A sapphire window, 15 mm across and 1.5 thick, closes the front of a drain camera's tilting ball, and this ring has to keep it in and take the scraping along pipe walls while a circle of lamps behind the glass shines out. Measured forward from the tilt axis, the window's face is at 9.3 mm, the aluminium ball has a shoulder at 9.35 mm and an M18 × 0.5 internal thread from 10.45 mm to its front at 12.5 mm, and the fork behind leaves a swing radius of 16.5 mm. The glass is already sealed round its rim, must be replaceable in a workshop, and 400 rings are needed a year.

Scraping on concrete and wet dirt call for stainless 316 in front of the softer ball. The ring is turned, with thread and bore in one chucking.

It screws down onto the ball's shoulder, not onto the glass. That leaves the window 0.05 mm of play as drawn, but a pane 0.1 mm too thick would use it up and take the ring's pressure. So the pane is to be ordered 1.5 mm thick, +0/−0.1, and its seat in the ball cut 1.55 mm below the shoulder, +0.05/−0. The play then stays between 0.05 and 0.2 mm, and tightening can't crack the glass. A 13 mm bore overlaps the glass by 1 mm all round.

The ring ends at 13.3 mm. It stands 0.8 mm proud of the ball and 4 mm in front of the glass, so walls touch steel first. Its outer edge then swings within 16 mm of the tilt axis, inside the 16.5 mm allowed.

The bore opens at 45 degrees to 15.6 mm, which lets more of the lamps' light out sideways. A thread relief at the back lets the ring seat fully. A slot across the front, 1.5 wide and 0.7 deep, takes a blade for changing the window.

The model, in FreeCAD:

```python
"""Bezel."""

import FreeCAD as App
import Part
from FreeCAD import Vector

BALL_FACE = 12.5
BEZEL_THREAD = 18
BEZEL_PITCH = 0.5
BEZEL_SEAT = 9.35
BEZEL_THREAD_END = BEZEL_SEAT + 2.2 * BEZEL_PITCH
BEZEL_TOP, BEZEL_SLOT = BALL_FACE + 0.8, (1.5, 0.7)  # the slot takes a blade
BEZEL = [
    (13, BEZEL_SEAT),
    (BEZEL_THREAD - 0.7, BEZEL_SEAT),
    (BEZEL_THREAD - 0.7, BEZEL_THREAD_END + 0.1),
    (BEZEL_THREAD, BEZEL_THREAD_END + 0.45),
    (BEZEL_THREAD, BEZEL_TOP - 0.35),
    (BEZEL_THREAD - 2 * 0.35, BEZEL_TOP),
    (15.6, BEZEL_TOP),
    (13, BEZEL_TOP - 1.3),
]


def half_section(corners):
    """Half the section of a turned piece, ready to revolve about z."""
    points = [Vector(diameter / 2, 0, z) for diameter, z in corners]
    return Part.Face(Part.makePolygon(points + points[:1]))


bezel = half_section(BEZEL).revolve(Vector(0, 0, 0), Vector(0, 0, 1), 360)

width, depth = BEZEL_SLOT
slot = Part.makeBox(2 * BEZEL_THREAD, width, depth,
                    Vector(-BEZEL_THREAD, -width / 2, BEZEL_TOP - depth))
bezel = bezel.cut(slot)

result = bezel
Part.show(result)
```
